A robot's hollow lifting shaft needs a stop at each end, and the lower one also carries the tool. Design half of a split collar; all four halves are to be identical. Measured from the shaft's end, the 20 mm shaft has a waist from 4 to 8 mm, 18.5 mm in diameter with two flats 17 mm apart. The stop face must lie at 12 mm. It lands on a nut's end or a rubber pad, both 36 mm across, with up to 475 N plus the shock of a crash. The upper collar dips into a 42 mm hole. Tools bolt to the end face with four M4 on a 10 × 27 mm rectangle and a 3 mm dowel 15 mm from the axis. The tool axis applies up to 7.3 N m. We need 2,000 halves a year.

Clamping friction alone could slip in a crash, so the shape must hold. A rib in the 20 mm bore fills the shaft's waist, with 0.04 mm of play at each side along the shaft and 0.1 mm of radial air on the round. A collar's two ribs bear 475 N on some 35 mm², about 14 MPa, and their flats stop it from turning.

The collar is 38 mm across, which leaves 2 mm in the 42 mm hole, or 1.5 mm where the screw heads stand 0.5 mm out of the round, and 12 mm thick. Because the waist lies midway in that thickness, the same half fits both ends. A 1 mm gap between halves lets two M4 screws draw them tight. Each half has one clearance hole with a sunk head and one thread, so two identical pieces make a pair. The tool's threads are 7 mm deep. I mill it from free-cutting steel, with the cross holes drilled while the block is still square, then chrome plate it.

The part in CadQuery (millimetres):

```python
"""Collar half. Two of these, drawn together by two screws, stop the shaft at each end; the lower pair carries the tool.

The rib in the bore lies in the shaft's waist, so that no blow can shift or turn the collar."""

import math
import cadquery as cq


def lean(height, angle=1):
    """How far a drafted wall moves over that height."""
    return height * math.tan(math.radians(angle))


PITCH = {3: 0.5, 4: 0.7, 5: 0.8, 6: 1, 8: 1.25, 10: 1.5}
CLEAR = {3: 3.4, 4: 4.5, 5: 5.5, 6: 6.6, 8: 9}
PLAY = 0.04
LEAD_IN = 0.5
SHAFT_D = 20
COLLAR_D, COLLAR_T, COLLAR_GAP, COLLAR_SCREW_X, COLLAR_SEAT, COLLAR_NOTCH = 38, 12, 1, 14, 5, 8
WAIST_D, WAIST_FLATS, WAIST_Z, RIB_AIR = 18.5, 17, (4, 8), 0.1  # under each collar the shaft has a waist with two flats, for the collar's rib
RIB_Z = (WAIST_Z[0] + PLAY, WAIST_Z[1] - PLAY)
TOOL_SCREWS, TOOL_THREAD_L, TOOL_DOWEL, TOOL_DOWEL_D = [(-5, 13.5), (5, 13.5)], 7, [(0, 15)], 3


def turned(profile, at=(0, 0)):
    """Revolves a half section of (radius, z) about an upright axis."""
    return cq.Workplane("XZ", origin=(*at, 0)).polyline(profile).close().revolve(360, (0, 0), (0, 1))


def seat(at, d, mouth_z, floor_z, lead_in=LEAD_IN):
    """A bore with a lead-in at its mouth."""
    lead_z = mouth_z + math.copysign(lead_in, floor_z - mouth_z)
    return turned([(0, mouth_z), (d / 2 + lead_in, mouth_z), (d / 2, lead_z), (d / 2, floor_z), (0, floor_z)], at)


def tapped(at, size, depth, tip=140):
    """A blind thread up from z = 0, drilled three pitches deeper, that ends in the drill's point."""
    drill_r = (size - PITCH[size]) / 2
    drill_z = depth + 3 * PITCH[size]
    tip_z = drill_z + lean(drill_r, 90 - tip / 2)
    return turned(
        [(0, 0), (size / 2, 0), (size / 2, depth), (drill_r, depth), (drill_r, drill_z), (0.05, tip_z), (0, tip_z)], at
    )


waist = (
    cq.Workplane("XY")
    .circle(WAIST_D / 2 + RIB_AIR)
    .extrude(COLLAR_T)
    .intersect(cq.Workplane("XY").rect(SHAFT_D, WAIST_FLATS + RIB_AIR).extrude(COLLAR_T))
)

half = (
    cq.Workplane("XY")
    .circle(COLLAR_D / 2)
    .extrude(COLLAR_T)
    .faces("|Z")
    .edges()
    .chamfer(LEAD_IN)
    .cut(waist)
    .cut(seat((0, 0), SHAFT_D, 0, RIB_Z[0]))
    .cut(seat((0, 0), SHAFT_D, COLLAR_T, RIB_Z[1]))
    .intersect(
        cq.Workplane("XY", origin=(0, COLLAR_GAP / 2, 0))
        .box(2 * COLLAR_D, COLLAR_D, COLLAR_T, centered=(True, False, False))
    )
)

for place in TOOL_SCREWS:
    half = half.cut(tapped(place, 4, TOOL_THREAD_L))
half = half.cut(seat(TOOL_DOWEL[0], TOOL_DOWEL_D, 0, COLLAR_T))

clearance = cq.Workplane("XZ", origin=(COLLAR_SCREW_X, 0, COLLAR_T / 2)).circle(CLEAR[4] / 2).extrude(-COLLAR_D)
notch = (
    cq.Workplane("XZ", origin=(COLLAR_SCREW_X, COLLAR_SEAT, COLLAR_T / 2))
    .moveTo(0, -COLLAR_NOTCH / 2)
    .lineTo(COLLAR_D, -COLLAR_NOTCH / 2)
    .lineTo(COLLAR_D, COLLAR_NOTCH / 2)
    .lineTo(0, COLLAR_NOTCH / 2)
    .threePointArc((-COLLAR_NOTCH / 2, 0), (0, -COLLAR_NOTCH / 2))
    .close()
    .extrude(-COLLAR_D)
)
thread = cq.Workplane("XZ", origin=(-COLLAR_SCREW_X, 0, COLLAR_T / 2)).circle(4 / 2).extrude(-COLLAR_D)

result = half.cut(clearance).cut(notch).cut(thread)
```
